Each folding arm of a multicopter ends in a tube that carries two motors, one above the other. Measured from the tube's inner end, it is bonded into a 40.25 mm socket up to 55 mm, with M5 screws entering from above and below at 41 mm. The motor mount clamps it from 489 to 565 mm in a 40.15 mm bore, and a 4 mm dowel from above at 538 mm keeps the motors upright. The motors lift with up to 510 N at 565 mm. Power leads snake inside with some slack and need a bore of at least 33 mm. It flies in spray; 320 are needed a year.

Socket and clamp both ask for a 40 mm tube, so the wall and the alloy are what I can choose. With 2.5 mm of wall the bore is 35 mm, which leaves the leads their room.

The worst section is at the M5 screws. The lever there is 524 mm, so the moment is 267 N m. Less the two holes, the section modulus is about 2,140 mm³, and the stress 125 MPa before the holes' own peak. That repeats with every change of thrust, so I take 7075-T6. From the socket's mouth to the motors, the tube bends about 6 mm at full thrust.

Drawn tube is sawn to 565 mm, drilled and anodised. The screws get 5.2 mm holes through both walls. The dowel gets one 4.2 mm hole in the upper wall only.

The model, in FreeCAD:

```python
"""Outer arm."""

import FreeCAD as App
import Part
from FreeCAD import Vector

HINGE_TO_ROTOR = 660
TONGUE_SOCKET = 95
ARM_SCREW = 136
TUBE_D, TUBE_WALL = 40, 2.5
TUBE_L = HINGE_TO_ROTOR - TONGUE_SOCKET
DOWEL_X = -27
OVERSHOOT = 1  # the drills start and break out clear of the tube
X = Vector(1, 0, 0)
Z = Vector(0, 0, 1)


def drilled(at, along, d, depth):
    return Part.makeCylinder(d / 2, depth, at, along)


top = TUBE_D / 2 + OVERSHOOT
OUTER_ARM_HOLES = [
    drilled(Vector(ARM_SCREW - TONGUE_SOCKET, 0, top), -Z, 5.2, TUBE_D + 2 * OVERSHOOT),
    drilled(Vector(TUBE_L + DOWEL_X, 0, top), -Z, 4.2, 4 + OVERSHOOT),
]

outside = Part.makeCylinder(TUBE_D / 2, TUBE_L, Vector(0, 0, 0), X)
inside = Part.makeCylinder(TUBE_D / 2 - TUBE_WALL, TUBE_L, Vector(0, 0, 0), X)
tube = outside.cut(inside)
tube.rotate(Vector(0, 0, 0), X, -90)  # turns the seams to the side, away from the holes

result = tube.cut(OUTER_ARM_HOLES)
Part.show(result)
```
